Chips and dust must not reach the linear guide under each side of a router bed. Design the cover; it does not move, and the gantry runs past it.

Datum: the bed's outer side face (x = 0, outward) and the top of a support bar on it (z = 0).
- The bar is 50 wide, with ten M5 threads at x = 43, spaced 185 along the bed.
- The guide's lowest face is at z = -156 and must be hidden from the side.
- The gantry's foot passes below, its top at z = -168.5. The gantry's column passes outside, its face at x = 65.
- Covers at the bed's ends leave 1780 between them.

It sees no load but knocks, and comes off for greasing. 300 pieces a year.

The space is a slot between still and moving parts, so a thin folded sheet fits best: 1.5 mm DC01, laser-cut, bent once and powder coated.

The top leg lies on the bar and takes the ten screws. The other leg hangs with its outer face at x = 59 mm, 6 mm from the passing column. Its lower edge is at z = -164.5 mm. That hides the guide by 8.5 mm and leaves 4 mm above the gantry's foot.

The inside bend radius is 4 mm. The bend starts 3.5 mm beyond the bar's edge, so the sheet lies flat on the bar. The length is 1776 mm, with 2 mm free at each end. Over the lowest 76 mm the ends slope in at 45°. The column keeps the shield from coming off sideways. For greasing, one end cover and the ten screws come out, and the shield slides out lengthwise.

CAD program (build123d, mm):

```python
"""Rail shield. Here z = 0 is the top of the sheet, 1.5 above the top of the support bar; x = 0 is the bed's side face, and y = 0 the middle of the length."""

import math
from typing import NamedTuple
from build123d import *

UP = Vector(0, 0, 1)
DOWN = -UP
CUT = Mode.SUBTRACT
SHEET = 1.5
CLEARANCE = {3: 3.4, 4: 4.5, 5: 5.5, 6: 6.6, 8: 9, 10: 11, 12: 13.5}
COUNTERBORE = {5: 9.5, 6: 11, 8: 14}
FRAME_L = 1820
APRON_LAP = 20
APRON_LOW = 625
SHIELD_W, SHIELD_TOP, SHIELD_LOW, SHIELD_R = 59, 715, 549, 4
SHIELD_L = FRAME_L - 2 * (APRON_LAP + 2)
SHIELD_SCREW_X, SHIELD_SCREW_PITCH = 43, 185


class Holes(NamedTuple):
    """Like holes: mouths, drilling direction, drill, depth of the full diameter, thread and counterbore."""
    at: list
    way: Vector
    d: float
    depth: float
    blind: bool = False
    tap: int = 0
    tap_depth: float = 0
    head: float = 0
    sunk: float = 0
    reamed: bool = False

    def mirrored(self, plane):
        flip = lambda v: Vector(v) - plane.z_dir * 2 * Vector(v).dot(plane.z_dir)
        return self._replace(at=[flip(p) for p in self.at], way=flip(self.way))


def clear(m, at, way, through, sunk=0):
    return Holes(at, way, CLEARANCE[m], through, head=COUNTERBORE[m] if sunk else 0, sunk=sunk)


def row(count, pitch):
    return [(k - (count - 1) / 2) * pitch for k in range(count)]


SHIELD_YS = row(10, SHIELD_SCREW_PITCH)
SHIELD_HOLES = clear(5, [(SHIELD_SCREW_X, y, 0) for y in SHIELD_YS], DOWN, SHEET)
HANGING = (Align.CENTER, Align.CENTER, Align.MAX)


def drill(*groups):
    for g in groups:
        mouths = lambda down=0: Locations(*[Plane(Vector(p) + g.way * down, z_dir=-g.way) for p in g.at])
        with mouths():
            Cylinder((g.tap or g.d) / 2, g.tap_depth or g.depth, align=HANGING, mode=CUT)
            if g.sunk:
                Cylinder(g.head / 2, g.sunk, align=HANGING, mode=CUT)
            if g.blind:
                Cylinder(g.d / 2, g.depth, align=HANGING, mode=CUT)
        if g.blind:
            with mouths(g.depth):
                Cone(0, g.d / 2, 0.3 * g.d, align=HANGING, mode=CUT)


def outline(points, plane=Plane.XY):
    return Face(Wire.make_polygon([plane.from_local_coords(Vector(p)) for p in points]))


def fold(plane, rows, t, r=None, wider=(0, 0)):
    """Sheet bent along corners (a, b, from, to): a and b on the plane, from and to along its normal. The metal lies left of the line; the last leg may be wider than its bend."""
    r = r or t
    corners = [plane.from_local_coords(Vector(a, b)) for a, b, _, _ in rows]
    ways = [(q - p).normalized() for p, q in zip(corners, corners[1:])]
    turns = [0, *(math.atan2(a.cross(b).dot(plane.z_dir), a.dot(b)) for a, b in zip(ways, ways[1:])), 0]
    backs = [(r + t * (turn > 0)) * math.tan(abs(turn) / 2) for turn in turns]
    for k, way in enumerate(ways):
        inward = plane.z_dir.cross(way)
        more = wider if k == len(ways) - 1 else (0, 0)
        start, end = corners[k] + way * backs[k], corners[k + 1] - way * backs[k + 1]
        (a, b), (c, d) = ([p + plane.z_dir * (lo - more[0]), p + plane.z_dir * (hi + more[1])] for p, (_, _, lo, hi) in ((start, rows[k]), (end, rows[k + 1])))
        extrude(outline([a, b, d, c]), t, inward)
        if abs(turn := turns[k + 1]) > 1e-6:
            hinge = Axis(end + inward * (r + t if turn > 0 else -r), plane.z_dir * turn)
            revolve(outline([c, d, d + inward * t, c + inward * t]), hinge, math.degrees(abs(turn)))


with BuildPart() as shield:
    line = [(SHIELD_W, SHIELD_LOW, APRON_LOW - SHIELD_LOW), (SHIELD_W, APRON_LOW, 0), (SHIELD_W, SHIELD_TOP, 0), (6, SHIELD_TOP, 0)]
    fold(Plane.XZ, [(x, z - SHIELD_TOP, short - SHIELD_L / 2, SHIELD_L / 2 - short) for x, z, short in line], SHEET, SHIELD_R)
    drill(SHIELD_HOLES)

result = shield.part
```
